The owner of a pool robot must see how full its filter is, then take this cover off by hand. In mm (x sideways, y rearward and z up from the ground under the robot's middle), it closes a 170 × 144 well from y 57 to 201, rests on a rim that falls from z 143 at y 56 to z 133 at y 198, and meets the deck at y 56 on a face that leans 8° forward. Two latches, with 28 mm wide hooks pivoting at x ±113.5, y 118, z 109, hold it down at about z 141 with 0.4 mm of play and click shut under some 15 N by hand, and the filter's top at z 157 may not float up by more than 1.5 mm; expect sun, chlorine, the odd drop on tiles, and 30,000 pieces a year.

Clear and tough enough for a fall on tiles means polycarbonate, in a UV-stabilised grade, since the plain one yellows and turns brittle in the sun. It is injection moulded in a polished tool, parted along the rim and gated at the tail.

The lid is a domed shell, 2.5 mm thick and 3.4 in a raised middle field, that carries on the deck's curve and stays 0.3 mm clear of the joint line. Across its rear stands a curved grip about 27 mm high, 3.5 mm thick at the root and 2.8 at the top. The arc stiffens it against a sideways pull, and the taper lets it leave the mould.

Each side has a ledge for a latch. The hook passes over a bead 2.1 mm above the ledge and rests behind it, so vibration can't walk it off.

Four short ribs inside end at z 157.8. They leave the filter 0.8 mm, enough that the lid always closes on its rim and not on the filter. With the latches' play that makes 1.2 mm, within the 1.5 mm allowed.

The part in CadQuery (millimetres):

```python
"""Filter lid."""

import math
import cadquery as cq
from cadquery import Vector

WALL, FINE_DRAFT = 2.6, math.tan(math.radians(0.6))
WHEEL, IDLER = Vector(-148, 72), Vector(194, 39)  # y and z of the axes; z is also the radius over the track
LEAN = math.degrees(math.atan2(IDLER.y - WHEEL.y, IDLER.x - WHEEL.x))
FALL = math.tan(math.radians(-2 * LEAN))  # slope of the upper run
SEAM = [(260, 131), (200, 133), (130, 137), (56, 142), (-20, 152), (-80, 164), (-110, 171), (-122, 174), (-125, 185), (-140, 196), (-165, 211), (-185, 221), (-230, 238)]
RIDGE, CROWN = [(-150, 178), (-125, 186), (-85, 193), (-40, 196), (10, 196), (54, 193), (110, 187), (165, 179), (215, 167)], 0.0021
TOP_ROWS = [  # foot on the seam (x, y), crest, back of the crest, valley
    ((0, -196), (0, -187, 250), (0, -168, 248), (0, -158, 174)),
    ((36, -196), (33, -187, 250), (28, -168, 248), (26, -157, 174)),
    ((66, -191), (62, -181, 248), (49, -165, 245), (45, -152, 172)),
    ((78, -162), (76, -158, 235), (60, -149, 231), (54, -137, 174)),
    ((93, -122), (88, -120, 215), (73, -116, 211), (63, -110, 178)),
    ((102, -72), (96, -70, 196), (84, -69, 194), (73, -67, 180)),
    ((105, -15), (99, -15, 185), (90, -15, 184), (78, -14, 182)),
    ((105, 45), (99, 45, 176), (90, 44, 178), (76, 40, 182)),
    ((102, 102), (94, 100, 171), (86, 97, 173), (72, 85, 179)),
    ((94, 156), (82, 147, 169), (75, 141, 171), (62, 122, 177)),
    ((82, 186), (67, 172, 168), (61, 165, 170), (51, 143, 177)),
    ((60, 202), (49, 186, 169), (45, 178, 171), (38, 154, 177)),
    ((34, 210), (28, 193, 171), (26, 185, 173), (21, 160, 178)),
    ((0, 210), (0, 194, 172), (0, 186, 174), (0, 161, 179)),
]
LID_FOOT, LID_LEAN, LID_GAP = (0, 56, 142), 8, 0.6
LID_FIELD, FIELD_H = [(54, 52, 3), (50, 140, 46), (-50, 140, 46), (-54, 52, 3)], 0.9  # the raised field in the lid's middle
LID_STOPS, LID_STOP_GAP = [(55, 82), (42, 162)], 0.8  # ribs that hold the filter down
GRIP_ARC, GRIP_Z, GRIP_BASE, GRIP_TOP = [(-56, 162), (0, 178), (56, 162)], 203, 59, 41
PUMP_Y = 8
LATCH_AT = (113.5, 118, 109)
LATCH_YAW = 8
LEVER_W = 28
LEDGE = [(-20, 26), (-5.4, 26), (-5.5, 32.8), (-8.1, 33.7), (-8.8, 33.7), (-10.6, 31.6), (-20, 31.6)]
COVER_TOP = 157


def both_sides(spots):
    return [(side * x, *rest) for x, *rest in spots for side in (1, -1)]


def outline(corners, inset=0.0, z=0.0):
    """The wire round corners (x, y, radius), taken counter-clockwise and set in by `inset`."""
    runs = []
    for before, (x, y, r), after in zip(corners[-1:] + corners, corners, corners[1:] + corners[:1]):
        p = Vector(x, y, z)
        a, b = (p - Vector(*before[:2], z)).normalized(), (Vector(*after[:2], z) - p).normalized()
        turn = math.atan2(a.cross(b).z, a.dot(b))
        p = p + Vector(-a.y - b.y, a.x + b.x).normalized() * (inset / math.cos(turn / 2))
        radius = max(r - math.copysign(1, turn) * inset, 0.3) if r else 0
        leg = radius * abs(math.tan(turn / 2))
        runs.append((p - a * leg, p + (b - a).normalized() * (radius / math.cos(turn / 2) - radius), p + b * leg))
    edges = []
    for (start, middle, end), (onward, _, _) in zip(runs, runs[1:] + runs[:1]):
        if (end - start).Length > 1e-6:
            edges.append(cq.Edge.makeThreePointArc(start, middle, end))
        edges.append(cq.Edge.makeLine(end, onward))
    return cq.Wire.assembleEdges(edges)


def drafted(corners, root, tip, inset, draft):
    """An outline raised from z = root to z = tip, narrowing by the draft."""
    return cq.Solid.makeLoft([outline(corners, inset, root), outline(corners, inset + abs(tip - root) * draft, tip)], True)


def rib(x, y, length, root, tip, thick):
    """An upright rib along y, `thick` at its tip."""
    height = root - tip
    spread = 2 * height * FINE_DRAFT
    return (
        cq.Workplane("XY", origin=(x, y, tip))
        .rect(thick, length)
        .workplane(offset=height)
        .rect(thick + spread, length + spread)
        .loft(ruled=True)
    )


def polar(radius, angle, z=0.0):
    return Vector(radius * math.cos(angle), radius * math.sin(angle), z)


def faired(points, steps=2):
    """Points along the cubic B-spline of a control polygon, from its first point to its last."""
    p, out = [points[0] * 2 - points[1], *points, points[-1] * 2 - points[-2]], []
    for i in range(len(points) - 1):
        for k in range(steps + (i == len(points) - 2)):
            t = k / steps
            out.append((p[i] * (1 - t) ** 3 + p[i + 1] * (3 * t**3 - 6 * t * t + 4) + p[i + 2] * (-3 * t**3 + 3 * t * t + 3 * t + 1) + p[i + 3] * t**3) / 6)
    return out


def other_side(p):
    return Vector(-p.x, p.y, p.z)


def level(table, y):
    """The faired height at y, from rows of (y, z)."""
    line = faired([Vector(*row) for row in sorted(table)], 8)
    a, b = next(((a, b) for a, b in zip(line, line[1:]) if y <= b.x), line[-2:])
    return a.y + (b.y - a.y) * (y - a.x) / (b.x - a.x)


def roof_z(x, y):
    return level(RIDGE, y) - CROWN * x * x


def faired_rings(net, steps):
    """Half rings on the faired surface of a net of half rings, which begin and end on the centre plane."""
    rings = [faired([other_side(r[1]), *r, other_side(r[-2])])[2:-2] for r in net]
    return list(zip(*(faired(list(line), steps) for line in zip(*rings))))


def skin(rings, inset):
    """The loft through half rings and their mirror images, set in square to the surface; the end rings stay flat."""
    wires = []
    for i, ring in enumerate(rings):
        row = [other_side(ring[1]), *ring, other_side(ring[-2])]
        below, above = rings[max(i - 1, 0)], rings[min(i + 1, len(rings) - 1)]
        flat, points = (ring[-1] - ring[0]).cross(Vector(1, 0, 0)).normalized(), []
        for j, p in enumerate(ring):
            out = (row[j + 2] - row[j]).normalized().cross((above[j] - below[j]).normalized()).normalized()
            if i in (0, len(rings) - 1):
                out = Vector(0, 0, 1) if i and out.z > 0.9 else out - flat * out.dot(flat)
            points.append(p - out * inset)
        half = cq.Edge.makeSpline(
            points,
            tangents=[Vector(points[1].x, 0, 0), Vector(-points[-2].x, 0, 0)],
            parameters=list(range(len(points))),
            scale=False,
        )
        wires.append(cq.Wire.assembleEdges([half, half.mirror("YZ")]))
    return cq.Solid.makeLoft(wires)


def top_rings():
    lines, eye_z = [], roof_z(0, PUMP_Y)
    for (x, y), crest, back, valley in TOP_ROWS:
        foot, crest, back, valley = Vector(x, y, level(SEAM, y)), Vector(*crest), Vector(*back), Vector(*valley)
        wall = (crest - foot).normalized()
        sole = foot - wall * ((foot.z + FALL * y - 125) / (wall.z + FALL * wall.y))
        dome = [Vector(valley.x * k, PUMP_Y + (valley.y - PUMP_Y) * k) for k in (0.8, 0.55, 0.33)]
        eye = (dome[-1] - Vector(0, PUMP_Y)).normalized() * 14 + Vector(0, PUMP_Y, eye_z)
        lines.append([sole, foot, crest - wall * 9, crest, back, back + (valley - back) * 0.3, back + (valley - back) * 0.7 - Vector(0, 0, (back.z - valley.z) * 0.2), valley,
                      *(Vector(p.x, p.y, roof_z(p.x, p.y)) for p in dome), eye])
    return faired_rings(list(zip(*lines)), 3)


def top(inset=0.0):
    """Handle, deck and lid as one body: a dome with a rim that rises toward the front."""
    return skin(top_rings(), inset)


def over_seam(lift=0.0):
    """All that lies above the seam."""
    line = faired([Vector(y, z) for y, z in SEAM], 3)
    line = [p + (line[min(i + 1, len(line) - 1)] - line[max(i - 1, 0)]).cross(Vector(0, 0, 1)).normalized() * lift for i, p in enumerate(line)]
    return (
        cq.Workplane("YZ", origin=(-200, 0, 0))
        .spline([(p.x, p.y) for p in line])
        .lineTo(-330, line[-1].y)
        .lineTo(-330, 400)
        .lineTo(330, 400)
        .lineTo(330, line[0].y)
        .close()
        .extrude(400)
    )


def behind_deck(shift=0.0):
    """All that lies behind the leaning face where deck and lid meet."""
    return (
        cq.Workplane("XY")
        .box(400, 400 - shift, 400, centered=(True, False, True))
        .translate((0, shift, 0))
        .rotate((0, 0, 0), (1, 0, 0), LID_LEAN)
        .translate(LID_FOOT)
    )


def latch_place(side):
    """x looks out from the shell's side, y is up and z runs along the pivot."""
    out = Vector(side * math.cos(math.radians(LATCH_YAW)), math.sin(math.radians(LATCH_YAW)))
    return cq.Plane((side * LATCH_AT[0], *LATCH_AT[1:]), out, out.cross(Vector(0, 0, 1))).location


def grip_line(z, thick):
    """The plan of the lid's grip: an arc of that thickness."""
    _, (_, crest), (x, y) = GRIP_ARC
    radius = (x**2 + (crest - y) ** 2) / (2 * (crest - y))
    centre, reach = Vector(0, crest - radius, z), math.asin((GRIP_BASE + 4) / radius)
    outer, inner = ([centre + polar(r, math.pi / 2 + k * reach) for k in (-1, 0, 1)] for r in (radius + thick / 2, radius - thick / 2))
    return cq.Wire.assembleEdges([
        cq.Edge.makeThreePointArc(*outer),
        cq.Edge.makeLine(outer[2], inner[2]),
        cq.Edge.makeThreePointArc(*inner[::-1]),
        cq.Edge.makeLine(inner[0], outer[0]),
    ])


grip_front = outline([(GRIP_BASE, 164, 0), (GRIP_TOP, GRIP_Z - 2, 9), (0, GRIP_Z + 1, 300), (-GRIP_TOP, GRIP_Z - 2, 9), (-GRIP_BASE, 164, 0)])
grip_front = grip_front.moved(cq.Plane.named("XZ", (0, 140, 0)).location)
grip = cq.Workplane(obj=cq.Solid.makeLoft([grip_line(165, 3.8), grip_line(GRIP_Z + 1, 2.8)], True)).intersect(
    cq.Workplane(obj=cq.Solid.extrudeLinear(grip_front, [], Vector(0, 60, 0)))
)

ledge = (
    cq.Workplane("XY")
    .polyline(LEDGE)
    .close()
    .extrude(LEVER_W, both=True)
    .intersect(
        cq.Workplane("XZ", origin=(0, 25, 0))
        .rect(60, LEVER_W + 6)
        .workplane(offset=-10)
        .rect(59, LEVER_W + 5)
        .loft(ruled=True)
    )
)

field = cq.Workplane(obj=drafted(LID_FIELD, 176, 198, -3, 0.25)).intersect(cq.Workplane(obj=top(-FIELD_H)))

lid = cq.Workplane(obj=top()).union(field).intersect(behind_deck(LID_GAP / 2)).union(grip)
for side in (1, -1):
    lid = lid.union(cq.Workplane(obj=ledge.val().moved(latch_place(side))))
lid = lid.intersect(over_seam(0.15)).cut(cq.Workplane(obj=top(WALL - 0.1)))

mid_wall = cq.Workplane(obj=top(WALL / 2))
for x, y in both_sides(LID_STOPS):
    lid = lid.union(rib(x, y, 10, 195, COVER_TOP + LID_STOP_GAP, 1.3).intersect(mid_wall))

result = lid
```
